Four small wheels guide the cutting wire of a spark-erosion machine, and each needs a bearing housing that pulls out as a unit. Distances are measured back from the wire's plane. The housing slides into a 24 bore that begins at 7 to 10 and is at least 27 long, and an M5 set screw at 23 holds it. The wheel's back face is at 3; behind it the spindle is 7.5 thick up to 9, then 5. It runs in two 625 bearings (5 x 16 x 5), the first starting at 9, with a 12 spacer between their inner rings. A cap with an M18 x 1 thread closes the rear at 42 and presses a wave spring on the second bearing with 25 N. The wire runs at 11.5 m/s on a 40 mm circle, about 5500 rpm, and pulls at most 15 x √2 = 21 N on a wheel. It is live, the arm is earthed, and gritty emulsion flies about. We make 800 a year.

The wheel touches the live wire, so a metal housing would join the wire to the earthed arm. Acetal insulates, turns cleanly and is stiff enough for 21 N. All the diameters share one axis, so the part is turned from rod.

The outside is 23.96, a sliding fit in the 24 bore. One 16 bore takes both bearings, which keeps them in line. The set screw presses between them, where the wall is 4 thick, and not on a bearing's ring.

At the front a lip reaches in to 8 round the 7.5 spindle and ends 0.5 behind the wheel. These two narrow gaps form a labyrinth that keeps grit out without a rubbing seal, which would drag on a wheel driven only by the wire. Just behind the lip the bore opens to 13, so the shoulder bears on the front bearing's outer ring only. The rear is threaded M18 x 1 over 8 for the cap, wide enough for the bearings to pass.

The part in CadQuery (millimetres):

```python
"""Wheel cartridge."""

import cadquery as cq

PLAY = 0.04
CARTRIDGE_D = 24
SPINDLE_Y = (-29.5, -9)
CAP_THREAD = 18
CAP_THREAD_Y = (-42, -34)
CARTRIDGE_LIP_Y = -3.5
LABYRINTH_D = 8


def make_wheel_cartridge():
    """Its lip and the wheel's spindle and face make a labyrinth"""
    start = CAP_THREAD_Y[0]
    return (
        cq.Workplane("ZX", origin=(0, start, 0))
        .circle((CARTRIDGE_D - PLAY) / 2)
        .extrude(CARTRIDGE_LIP_Y - start)
        .edges("%CIRCLE")
        .chamfer(0.5)
        .faces("<Y").workplane()
        .hole(LABYRINTH_D)
        .faces("<Y").workplane()
        .hole(13, SPINDLE_Y[1] + 1 - start)  # the lip touches the outer ring only
        .faces("<Y").workplane()
        .hole(16, SPINDLE_Y[1] - start)  # housing seat for both 625
        .faces("<Y").workplane()
        .hole(CAP_THREAD, CAP_THREAD_Y[1] - start)  # M18 x 1
    )


result = make_wheel_cartridge()
```
